- Job: the on/off button of a floating pool robot. A thumb on the outside works a switch below deck.
- Datum: the top of the switch's plunger, which moves vertically and needs 1.6 N.
- Outer wall: a ramp sloping 38°, 3 mm thick measured vertically. Its surface is about 18 mm above the datum. The opening is 22 mm round in the plane of the ramp (17.4 x 22 mm seen from above).
- Deck under the ramp: its upper face is nearly level, about 5.5 mm above the datum, with a 9 mm hole over the switch.
- The ramp is screwed down on the deck after the button is in place.
- The button must spring back by itself and be easy to see.
- Sun, rain and pool water; 20,000 a year.

The button has to move, return and close the opening, so one piece of silicone does all three. It is pressed in a mould and coloured bright green.

It is a hollow cap. The body is 0.15 mm larger than the opening all round, so it fits tightly. A flange 1.2 mm thick catches under the ramp and stops the cap from being pulled out. The skirt, 1.85 mm thick, reaches 0.3 mm further than the deck allows, so it is clamped when the ramp is screwed down. Only the top can then give.

That top is 1.6 mm thick measured vertically, thin enough to flex and spring back. It follows the ramp and stands 0.3 mm above it.

A stem in the middle passes through the deck's hole. Its foot is 4.5 mm across and stops 0.1 mm above the plunger. Moulding tolerances can use up that gap, but the top is soft: in silicone of 50 Shore A, top and stem together give about 1 mm per newton. A stem 0.5 mm too long then presses with about 0.5 N, well under 1.6 N, so the switch isn't held down at rest. The stem widens upward by 2° a side, so it draws from the mould.

The model, in CadQuery:

```python
"""Button. A hollow cap. Its skirt is clamped between deck and ramp, so that only its top gives, and springs back.
The origin is the whole robot's: x runs aft, down the ramp, and z up. The top of the switch's plunger is at x 227.5, y 78, z 160."""

import math
import cadquery as cq

EDGE_Z, END_SLOPE = 165, 0.13  # the deck falls to this height at bow and stern
PANEL_X = 15
PANEL_END, PANEL_CORNER, PANEL_Y, PANEL_BOW = 205, 189.5, 170.5, 1150
SEAT_Z = 188.5
SEAT_LAND = 1.8
SEAT_DROP = 3
SEAT_RUN, RAMP_RUN = 0.8, 1.3  # run for each mm of fall, on the bevel and on the stern ramp
BUTTON_X, BUTTON_Y, BUTTON_D = 227.5, 78, 22
BUTTON_RUN = 17.4  # the round button seen from above
BUTTON_SKIN, BUTTON_PLAY = 1.6, 0.1  # its springy top, and the gap over the switch
BOARD_T = 1.6
INDICATOR_Z = 153.4
SWITCH_H = 5


def tan(degrees):
    return math.tan(math.radians(degrees))


def canopy(depth):
    """The deck where it slopes down to the stern, under the button."""
    run, width = 9, 128  # the stern edge runs forward by 9 over a width of 128
    slope = END_SLOPE / math.hypot(run, width)
    plane = cq.Plane(
        origin=(238.5, 0, EDGE_Z - depth),
        xDir=(-run, width, 0),
        normal=(slope * width, slope * run, 1),
    )
    return cq.Workplane(plane).rect(400, 200).extrude(-30)


def panel_outline(workplane, aft, grow):
    """The bowed stern end of the solar panel's outline, moved aft and grown outward."""
    angle = math.atan2(PANEL_END - PANEL_CORNER, PANEL_Y)
    center = PANEL_X + PANEL_END + aft - PANEL_BOW / math.cos(angle)
    radius = PANEL_BOW + grow
    x, y = center + radius * math.cos(angle), radius * math.sin(angle)
    return (
        workplane.moveTo(150, -y)
        .lineTo(x, -y)
        .threePointArc((center + radius, 0), (x, y))
        .lineTo(150, y)
        .close()
    )


def bevel(drop):
    """The stern ramp of the frame round the solar panel, lowered by drop."""
    fall = 36
    top = panel_outline(cq.Workplane("XY", origin=(0, 0, SEAT_Z - drop)), 0, SEAT_LAND)
    foot = panel_outline(
        cq.Workplane("XY", origin=(0, 0, SEAT_Z - drop - fall)),
        fall * (RAMP_RUN - SEAT_RUN),
        SEAT_LAND + fall * SEAT_RUN,
    )
    return cq.Workplane(obj=cq.Solid.makeLoft([top.val(), foot.val()], True))


def button_prism(grow):
    return (
        cq.Workplane("XY", origin=(BUTTON_X, BUTTON_Y, 155))
        .ellipse(BUTTON_RUN / 2 + grow, BUTTON_D / 2 + grow)
        .extrude(40)
    )


button = button_prism(0.15).intersect(bevel(-0.3)).cut(canopy(0.3))

# flange under the ramp
flange = button_prism(1.3).intersect(bevel(SEAT_DROP)).cut(bevel(SEAT_DROP + 1.2))
hollow = button_prism(-1.7).intersect(bevel(BUTTON_SKIN - 0.3))
button = button.union(flange).cut(hollow)

# stem over the switch
stem_z = INDICATOR_Z + BOARD_T + SWITCH_H + BUTTON_PLAY
stem_h = SEAT_Z - stem_z
stem = cq.Workplane(
    obj=cq.Solid.makeCone(
        4.5 / 2,
        4.5 / 2 + stem_h * tan(2),
        stem_h,
        cq.Vector(BUTTON_X, BUTTON_Y, stem_z),
        cq.Vector(0, 0, 1),
    )
).intersect(bevel(BUTTON_SKIN / 2))

result = button.union(stem)
```
